Each of a robot's two solar panels hangs from two posts, 40 a year in all, and tilts about a level M6 bolt at the top of each. Measured from the screw that holds the post's 6 mm foot plate (outward, and up from the plate's underside), the bolt lies at (10, 383). The panel's arm straddles the post with 28 mm between its cheeks, less a 1 mm friction washer on each side. A knob on the bolt clamps them, and a loose spacer tube round the bolt, 10 mm across, keeps the post's own cheeks apart. The arm's web passes 11 mm outside the bolt's axis, and carries two screw heads 9.5 mm wide and 2.75 high, 18 and 270 below the bolt. The lower one is to meet the post and stop the panel just short of upright. Gusts and shaking push the top outward with 40 N. A key must reach the foot screw from above, and everything stands in salt wind.

The arm and its washers leave 26 mm, so that is the post's width. A channel bent from 2 mm S355 gives it two cheeks for the bolt and an open side. It is welded to its foot plate and painted with it.

The open side faces the foot screw. The screw's head lies partly between the cheeks, which are 22 mm apart, and the key goes straight down.

At the foot the push makes 40 x 377 = 15.1 Nm. The channel, 26 x 18 mm, has a section modulus of about 308 mm³, so the stress is 49 MPa.

The web's outer face lies 9 mm from the bolt's axis, 2 mm short of the arm. The arm's screw heads are 2.75 mm high and would strike it. An 11 mm hole lets the upper one in; the lower one meets the web between two slots, and is the stop. The bolt's 6.6 mm holes are drilled after bending, so that they line up. Six slots, 5 x 29 mm, run up the web.

CAD program (build123d, mm):

```python
"""Panel post. A slotted channel about its foot screw; the web faces +x."""

import math
from build123d import *

COVER_T = 2
COVER_Z = 468
COVER_TOP = COVER_Z + COVER_T
RAIL = 30
RAIL_X = 195
BASE_Z = COVER_TOP + RAIL
BASE_T = 3
BASE_TOP = BASE_Z + BASE_T
POST_X = 214
POST_TOP = 896
POST_W = 26
POST_T = 2
POST_SLOTS = range(30, 330, 50)
POST_FOOT_T = 6
PANEL_PIVOT = (205, 886)
PANEL_SCREWS = (-18, -270)                           # down from the pivot
Z = Vector(0, 0, 1)
CUT = Mode.SUBTRACT


def polar(r, angle, about=(0, 0)):
    return (about[0] + r * math.cos(math.radians(angle)), about[1] + r * math.sin(math.radians(angle)))


def outline(corners, plane=Plane.XY):
    """A face through corners (x, y); a third number rounds that corner."""
    points, ends, edges = [Vector(c[0], c[1]) for c in corners], [], []
    for k, (corner, p) in enumerate(zip(corners, points)):
        if len(corner) < 3 or not corner[2]:
            ends.append((p, None, p))
            continue
        a, b = (points[k - 1] - p).normalized(), (points[(k + 1) % len(points)] - p).normalized()
        half = math.acos(a.dot(b)) / 2
        back = corner[2] / math.tan(half)
        ends.append((p + a * back, p + (a + b).normalized() * (corner[2] / math.sin(half) - corner[2]), p + b * back))
    for (start, middle, end), after in zip(ends, ends[1:] + ends[:1]):
        edges += [Edge.make_three_point_arc(start, middle, end)] if middle else []
        edges += [Edge.make_line(end, after[0])] if (after[0] - end).length > 1e-6 else []
    face = Face(Wire(edges))
    return plane * (face if face.normal_at().Z > 0 else -face)


def section(path, t, plane):
    """The section of a bent sheet: the metal lies left of the path, and the inner radius is t."""
    p = [Vector(*c) for c in path]
    normals = [Z.cross(b - a).normalized() for a, b in zip(p, p[1:])]
    near, far = [], []
    for k, point in enumerate(p):
        before, after = normals[max(k - 1, 0)], normals[min(k, len(normals) - 1)]
        turn, other = before.cross(after).Z, point + (before + after) * (t / (1 + before.dot(after)))
        near.append((point.X, point.Y, 0 if abs(turn) < 1e-9 else 2 * t if turn > 0 else t))
        far.append((other.X, other.Y, 0 if abs(turn) < 1e-9 else t if turn > 0 else 2 * t))
    return outline(near + far[::-1], plane)


def wrap_angles(circles):
    """For circles (x, y, r) taken anticlockwise: the direction from each centre in which a band leaves it."""
    return [math.degrees(math.atan2(b[1] - a[1], b[0] - a[0]) - math.acos((a[2] - b[2]) / math.dist(a[:2], b[:2]))) for a, b in zip(circles, circles[1:] + circles[:1])]


def band(circles, grow=0, plane=Plane.XY):
    """The face inside a band drawn round circles (x, y, r)."""
    angles, edges = wrap_angles(circles), []
    for k, c in enumerate(circles):
        after, sweep = circles[(k + 1) % len(circles)], (angles[k] - angles[k - 1]) % 360
        edges.append(Edge.make_three_point_arc(*(polar(c[2] + grow, angles[k - 1] + sweep * f, c) for f in (0, 0.5, 1))))
        edges.append(Edge.make_line(polar(c[2] + grow, angles[k], c), polar(after[2] + grow, angles[k], after)))
    return plane * Face(Wire(edges))


def slot(a, b, width, plane=Plane.XY):
    return band([(*a, width / 2), (*b, width / 2)], plane=plane)


def holes(plane, points, d, reach=12):
    """Holes square to a plane, `reach` to each side of it."""
    with Locations(plane), Locations(*points):
        Cylinder(d / 2, 2 * reach, mode=CUT)


web, half, pivot = POST_X - RAIL_X, POST_W / 2, PANEL_PIVOT[1] - BASE_TOP
with BuildPart() as post:
    extrude(section([(1, -half), (web, -half), (web, half), (1, half)], POST_T, Plane.XY.offset(POST_FOOT_T)), POST_TOP - BASE_TOP - POST_FOOT_T)
    wall = Plane.YZ.offset(web - POST_T)
    extrude([slot((0, z), (0, z + 24), 5, wall) for z in POST_SLOTS], POST_T, mode=CUT)
    holes(wall, [(0, pivot + PANEL_SCREWS[0])], 11, 3)
    holes(Plane.XZ, [(PANEL_PIVOT[0] - RAIL_X, pivot)], 6.6, 20)

result = post.part
```
